A platform's end skirt needs a flat top that closes it towards the chassis, below the slot through which a scanner looks. 200 a year.

Datum: the middle of the platform's end face, x inward. The skirt is 970 mm wide over its outside, with corners of R 45. The chassis wall is at x = 145. From x = 85 inward, the side covers occupy the outer 16 mm on each side.

A charging recess cuts into the skirt. Its wall runs from (2, ±172) to (32, ±150) and straight across between these.

The scanner's hood, 80 mm across, rises through your part at x = 56, y = −429. It stays on the chassis when the skirt is drawn off straight outward.

The skirt is held by your part alone. Your part rests on two chassis tabs at y = ±285, each 40 mm wide, which reach from the wall out to x = 105. A lip, 2 mm thick and 680 mm long, is welded upright along the middle of its inner edge and screwed to the wall. It carries the skirt, about 6 kg with the charging contacts, and a hand in service. The skirt is 2 mm mild steel sheet.

Everything here lies in one plane, so it is a single laser-cut blank of 2 mm DC01 with no bends. It welds to the skirt, which is of like sheet.

The skirt's weight bends it over the tabs' outer edge, by 60 N × 105 mm = 6300 Nmm at most. If only the 80 mm of sheet on the two tabs took this, the stress would be 6300 / (80 × 2² / 6) = 118 N/mm², and DC01 yields at 140 or more. The sheet is over 850 mm wide there, which leaves room for the hand.

The outline follows the skirt, with the same R 45 corners, up to x = 82. That leaves 3 mm to the side covers. Beyond this it narrows to 936 mm, 1 mm clear of them on each side, and ends 1 mm short of the chassis wall.

The charging recess is cut out along its wall's line.

For the scanner, a round hole would trap the skirt. The cut-out is therefore a slot, 82 mm wide, that runs from the hood inward and out through the inner edge. It clears the hood by 1 mm and lets the skirt slide off past it. Beyond x = 82 mm it also takes away the narrow strip towards the side cover. At the end face, 56 − 41 = 15 mm of rim remain.

The part in CadQuery (millimetres):

```python
"""End ledge. The origin is the middle of the platform: the end face, the brief's x = 0, lies at x = -750. z = 0 is the top face."""

import cadquery as cq

LENGTH, WIDTH, CORNER_R = 1500, 970, 45
SHEET = 2
PANEL_X, PANEL_GAP = 665, 3  # where side panels meet end panels
RECESS_W = 344
RECESS_BACK_W = 300
RECESS_DEPTH = 32
CORE_X = 605
LEDGE_NOTCH = 16  # what is left of a side panel's flange beside an end panel's
SCANNER_X = 694
SCANNER_Y = 429
SCANNER_HOOD = 80
X = LENGTH / 2
END_X = PANEL_X + PANEL_GAP
RECESS = [(SHEET - X, RECESS_W / 2), (RECESS_DEPTH - X, RECESS_BACK_W / 2), (RECESS_DEPTH - X, -RECESS_BACK_W / 2), (SHEET - X, -RECESS_W / 2)]


def end_plate(inward=True):
    """A flat plate with the outline of an end panel."""
    plate = (
        cq.Workplane("XY", origin=(-X, 0, -SHEET))
        .box(X - END_X, WIDTH, SHEET, centered=(False, True, False))
        .edges("|Z and <X")
        .fillet(CORNER_R)
    )
    if inward:
        plate = plate.union(
            cq.Workplane("XY", origin=(-END_X, 0, -SHEET))
            .box(END_X - CORE_X - 1, WIDTH - 2 * LEDGE_NOTCH - 2, SHEET, centered=(False, True, False))
        )
    return plate


recess = (
    cq.Workplane("XY")
    .polyline([(-X - 1, RECESS_W / 2), (-X - 1, -RECESS_W / 2), *RECESS[::-1]])
    .close()
    .extrude(-SHEET)
)

# open inward: the skirt slides off past the scanner
scanner = (
    cq.Workplane("XY")
    .center(PANEL_X / 2 - SCANNER_X, -SCANNER_Y)
    .slot2D(PANEL_X + SCANNER_HOOD + 2, SCANNER_HOOD + 2)
    .extrude(-SHEET)
)

ledge = end_plate().cut(recess).cut(scanner)

result = ledge
```
